The pump and wiring of a robot's vacuum gripper sit between a bottom plate and a lid. Two equal covers close the sides; design one.

- Bottom plate: 236 by 174 mm, 10 thick, its corners rounded to 6 mm. Its edges have M3 threads at mid-thickness: on each long edge 50 mm either side of the middle, and on each short edge 20 mm either side of the middle.
- Lid: 238 by 176 mm, its corners rounded to 6 mm, its underside 90 mm above the bottom plate's lower face. It has no threads for the cover.
- The covers come off from the side for service, with the gripper still on the arm.
- Every gram is taken from the robot's payload.
- Cartons brush against it.
- 400 a year.

Weight comes first, so the cover is 1 mm aluminium sheet, about 0.1 kg. 5052-H32 takes the bends without cracking, and left bare it has no paint for cartons to rub off.

Each cover is a U with two bends: one long side and half of each short side. It therefore slides off sideways while lid and plate stay in place. Outside it measures 238 mm, flush with the lid's straight sides, and its inside just meets the plate's 236 mm. At the corners it is flush too: the bends have an inside radius of 5 mm, so their outside has the lid's 6. With a tight bend, 1 mm inside and 2 outside, the cover's upper edge would stand out (6 - 2) x 0.414 = 1.7 mm there and could catch a carton or a hand. The inside still clears the plate's corners, by (6 - 5) x 0.414 = 0.4 mm. Each leg ends 0.2 mm before the middle, so the two covers never push each other off.

The height is 89.7 mm. That leaves 0.3 mm under the lid, and the cover cannot jam there. It hangs on the bottom plate alone, by four M3 screws in 3.4 mm holes: two in the long side and one in each leg. The bends stiffen the upper edge.

The part in FreeCAD (millimetres):

```python
"""Gripper skirt."""

import math
import FreeCAD as App
import Part
from FreeCAD import Vector

CLEARANCE = {3: 3.4, 4: 4.5, 5: 5.5, 6: 6.6, 8: 9, 10: 11, 12: 13.5}
BOX_X = 238
BOX_Y = 176
BOX_CORNER = 6  # of lid and plate; the skirt's bends have it outside, flush with the lid
SKIRT_T = 1
POST_H = 80
CUP_PLATE_T = 10
UP = Vector(0, 0, 1)


def bent_line(path, corner):
    """The edges along one side of a bent sheet. path: its four corners, square to each other; corner: the bends' radius."""
    edges = []
    start = path[0]
    for before, point, after in zip(path, path[1:], path[2:]):
        back = (before - point).normalize()
        on = (after - point).normalize()
        a = point + back * corner
        b = point + on * corner
        middle = point + (back + on) * (corner * (1 - math.sqrt(0.5)))
        edges += [Part.LineSegment(start, a).toShape(), Part.Arc(a, middle, b).toShape()]
        start = b
    return edges + [Part.LineSegment(start, path[-1]).toShape()]


def bent_section(path, inner, thickness, corner):
    """The section of a bent sheet. path, inner: its outer and inner corners; corner: the bends' outer radius."""
    edges = bent_line(path, corner)
    edges.append(Part.LineSegment(path[-1], inner[-1]).toShape())
    edges += bent_line(inner[::-1], corner - thickness)
    edges.append(Part.LineSegment(inner[0], path[0]).toShape())
    return Part.Face(Part.Wire(edges))


def drill(shape, holes, d, depth):
    """Cuts like through holes from the shape, each from a point along a direction."""
    return shape.cut([Part.makeCylinder(d / 2, depth + 2, at - along, along) for at, along in holes])


SKIRT_PATH = [Vector(-BOX_X / 2, -0.2, 0), Vector(-BOX_X / 2, -BOX_Y / 2, 0), Vector(BOX_X / 2, -BOX_Y / 2, 0), Vector(BOX_X / 2, -0.2, 0)]
SKIRT_INNER = [
    Vector(-BOX_X / 2 + SKIRT_T, -0.2, 0),
    Vector(-BOX_X / 2 + SKIRT_T, -BOX_Y / 2 + SKIRT_T, 0),
    Vector(BOX_X / 2 - SKIRT_T, -BOX_Y / 2 + SKIRT_T, 0),
    Vector(BOX_X / 2 - SKIRT_T, -0.2, 0),
]
SKIRT_SCREWS = [(Vector(x, -BOX_Y / 2, CUP_PLATE_T / 2), Vector(0, 1, 0)) for x in (-50, 50)] + [(Vector(side * BOX_X / 2, -20, CUP_PLATE_T / 2), Vector(-side, 0, 0)) for side in (-1, 1)]

skirt = bent_section(SKIRT_PATH, SKIRT_INNER, SKIRT_T, BOX_CORNER).extrude(UP * (POST_H + CUP_PLATE_T - 0.3))
skirt = drill(skirt, SKIRT_SCREWS, CLEARANCE[3], SKIRT_T)

result = skirt
Part.show(result)
```
